- Node where a drone's wall contact, its axle and its strut meet.
- Datum: the middle of the horizontal axle, a 20 mm tube. Its holders leave 56.4 mm between them.
- Toward the wall: a contact piece with a 24 mm neck that ends 23 mm from the datum, and a shoulder at 44 mm. The neck has a 3.4 mm cross hole at 33 mm, parallel to the axle.
- Away from the wall, rising 34°: a 25 x 23 mm carbon strut. Its end lies 42 mm from the datum, with a 3.4 mm cross hole at 72 mm, square to the axle.
- The wall pushes with 600 N. The strut takes 724 N, the axle 405 N downward.
- The node must turn on the axle until the strut is fixed.
- 10 a year.

Three members meet at odd angles, and most of the load is compression. A sintered PA12 node takes it on faces and leaves the bolts only to hold things together.

- The contact's shoulder bears on the nose's end ring: 600 N on 607 mm², about 1 MPa.
- The strut stands on its socket's floor: 724 N on the tube's 75 mm², 9.6 MPa. The socket is 50 mm deep.
- The barrel is 56 mm wide, which leaves 0.2 mm at each holder, and its 20.3 mm bore turns on the axle. The strut can thus find its angle before it is bolted.

The barrel is 72 mm across. Two closed hollows lighten it, each with a 7 mm hole through which the loose powder is emptied. Beside the nose, the neck bolt's recesses run out as open slots.

The part in CadQuery (millimetres):

```python
"""Head barrel. Turns freely on the axle until the strut is bolted."""

import math
import cadquery as cq

ARM_D = 25
AXLE_D = 20
SOCKET_PLAY = 0.3
CROSS_BOLT = 35  # length of the M3 bolt across a socket
CLEAR = 3.4
BARREL_D, BARREL_W, BARREL_NOSE, NECK_D = 72, 56, 44, 24
BELL_BOLT = 33
STRUT_RISE = 34
STRUT_S0 = 42
STRUT_SOCKET = 92
STRUT_BOLT = 72
SIDES = (1, -1)


def sin(angle):
    return math.sin(math.radians(angle))


def cos(angle):
    return math.cos(math.radians(angle))


def socket(tube, z0, z1, place, through=False):
    """A tube's seat from its floor at z0 to its mouth at z1, with a lead-in."""
    r = (tube + SOCKET_PLAY) / 2
    start = [(0, z0 - 1), (r + 0.8, z0 - 1), (r + 0.8, z0), (r, z0 + 0.8)] if through else [(0, z0), (r, z0)]
    points = [*start, (r, z1 - 0.8), (r + 0.8, z1), (r + 0.8, z1 + 1), (0, z1 + 1)]
    seat = cq.Workplane("XZ").polyline(points).close().revolve(360, (0, 0), (0, 1))
    return seat.val().moved(cq.Location(place))


def cross_hole(place, deep=8):
    """Hole, head recess and nut pocket of an M3 bolt across a socket; the head lies toward the place's z."""
    seat = (CROSS_BOLT - 4.5) / 2
    hole = cq.Workplane(place).workplane(offset=-seat).circle(CLEAR / 2).extrude(2 * seat)
    head = cq.Workplane(place).workplane(offset=seat).circle(6.6 / 2).extrude(deep)
    nut = cq.Workplane(place).workplane(offset=-seat - deep).polygon(6, 5.8 / cos(30)).extrude(deep)
    return hole.union(head).union(nut)


AXLE = cq.Plane.named("YZ")
NOSE = cq.Plane.named("XZ")
STRUT = cq.Plane((0, 0, 0), (1, 0, 0), (0, cos(STRUT_RISE), sin(STRUT_RISE)))  # from the axle, with y down and back
BELL_BOLT_AT = cq.Plane.named("YZ", (0, -BELL_BOLT, 0))
STRUT_BOLT_AT = cq.Plane(
    (0, STRUT_BOLT * cos(STRUT_RISE), STRUT_BOLT * sin(STRUT_RISE)),
    (1, 0, 0),
    (0, -sin(STRUT_RISE), cos(STRUT_RISE)),
)

r, half = BARREL_D / 2, BARREL_W / 2

barrel = cq.Workplane("YZ", origin=(-half, 0, 0)).circle(r).extrude(BARREL_W).edges("%CIRCLE").fillet(3)
nose = (
    cq.Workplane("XY")
    .polyline([(0, -20), (23, -20), (19, -BARREL_NOSE), (0, -BARREL_NOSE)])
    .close()
    .revolve(360, (0, 0), (0, 1))
)
sleeve = (
    cq.Workplane(STRUT)
    .workplane(offset=20)
    .circle(ARM_D / 2 + 6)
    .extrude(STRUT_SOCKET - 20)
    .edges("%CIRCLE")
    .fillet(2)
)
barrel = barrel.union(nose).union(sleeve)

pocket = (
    cq.Workplane("YZ", origin=(3 - half, 0, 0))
    .polyline([(-9, 14), (9, 14), (20, 25), (0, 33), (-20, 25)])
    .close()
    .extrude(BARREL_W - 6)
    .edges(">Y or <Y")
    .fillet(3)
    .edges(">Z")
    .fillet(12)
)
pocket = pocket.union(cq.Workplane("XY", origin=(0, 0, 25)).circle(7 / 2).extrude(r + 1 - 25))
for turn in (15, 200):
    barrel = barrel.cut(pocket.rotate((0, 0, 0), (1, 0, 0), turn))

barrel = (
    barrel.cut(socket(AXLE_D, -half, half, AXLE, through=True))
    .cut(socket(NECK_D, 22, BARREL_NOSE, NOSE))
    .cut(socket(ARM_D, STRUT_S0, STRUT_SOCKET, STRUT))
    .cut(cross_hole(STRUT_BOLT_AT))
    .cut(cross_hole(BELL_BOLT_AT, 16))
)
for s in SIDES:  # beside the nose, the bolt's recesses are open slots
    slot = cq.Workplane("XY").box(half - 20, BARREL_NOSE - BELL_BOLT, 5.8)
    barrel = barrel.cut(slot.translate((s * (half + 20) / 2, -(BARREL_NOSE + BELL_BOLT) / 2, 0)))

result = barrel
```
